On the piston rod of a 10 mm air cylinder, a brittle ring magnet of 9 x 5 x 2 mm must ride ahead of the piston and work switches outside the barrel. The piece that carries it is squeezed between the rod's 3.96 mm shoulder and the piston's flat face, 2.9 mm behind that shoulder, with up to 1.3 kN when the rod's 2.46 mm spigot is riveted. At its front it also holds a rubber bumper, 6.9 mm across and 2 mm thick with a 7.6 x 0.6 mm bead at its base, whose base lies level with the shoulder. Air must get past it in the bore; 5,000 are made a year.

The riveting force must go round the magnet, and the metal must not short its field. I turn the holder from non-magnetic stainless 303.

A hub of 4.9 mm fits inside the magnet and is 2.1 mm long, 0.1 mm more than the magnet, so the piston bears on the hub alone. The tightest contact is at the rod's shoulder: 1,300 N / 5.7 mm² = 228 MPa, close to the yield of this steel, so this squeeze may not go higher.

The flange is 9 mm across, which leaves 0.5 mm all round for air, and 2 mm thick. Its front has a seat 1.2 mm deep with a 7 mm lip and a 7.7 mm groove behind it. The bumper's bead snaps 0.3 mm a side behind the lip, and 0.8 mm of bumper stands out. A chamfer at the mouth leads the bead in.

The part in CadQuery (millimetres):

```python
"""Magnet holder; z runs rearward from its front face, and the rod's shoulder bears at z = 1.2."""

import cadquery as cq

BREAK = 0.2  # broken edges
LEAD = 0.3  # lead-in chamfers
SEAT_MOUTH, SEAT_DEPTH, SEAT_GROOVE_D, SEAT_GROOVE = 7, 1.2, 7.7, 0.7
TAIL_D = 9  # the flange is slim, so that air gets past it in the bore
MAGNET_T = 2
MAGNET_PLAY = 0.1  # the hub takes the rivet's force and the blows, so the brittle magnet stays unloaded
HOLDER_FLANGE, HOLDER_HUB_D = 2, 4.9
HOLDER_L = HOLDER_FLANGE + MAGNET_T + MAGNET_PLAY
SPIGOT_D = 2.5  # the hole for the rod's 2.46 mm spigot, whose shoulder bears 1.3 kN


def bumper_seat():
    """The room for a bumper below z = 0: a lead-in, a lip, and a groove for its bead."""
    mouth, groove, lip = SEAT_MOUTH / 2, SEAT_GROOVE_D / 2, SEAT_DEPTH - SEAT_GROOVE
    return (
        cq.Workplane("XZ")
        .polyline([(0, 0), (0, -SEAT_DEPTH), (groove, -SEAT_DEPTH), (groove, -lip), (mouth, -lip), (mouth, -LEAD), (mouth + LEAD, 0)])
        .close()
        .revolve(360, (0, 0, 0), (0, 1, 0))
    )


holder = (
    cq.Workplane("XY")
    .circle(TAIL_D / 2)
    .extrude(HOLDER_FLANGE)
    .faces("<Z").edges().chamfer(BREAK)
    .union(cq.Workplane("XY").circle(HOLDER_HUB_D / 2).extrude(HOLDER_L))
    .faces(">Z").edges().chamfer(LEAD)
    .faces(">Z").workplane().hole(SPIGOT_D)
    .cut(bumper_seat().rotate((0, 0, 0), (1, 0, 0), 180))
)

# the front rim of the spigot hole, at the shoulder
holder = holder.edges(cq.selectors.RadiusNthSelector(0)).edges("<Z").chamfer(BREAK)

result = holder
```
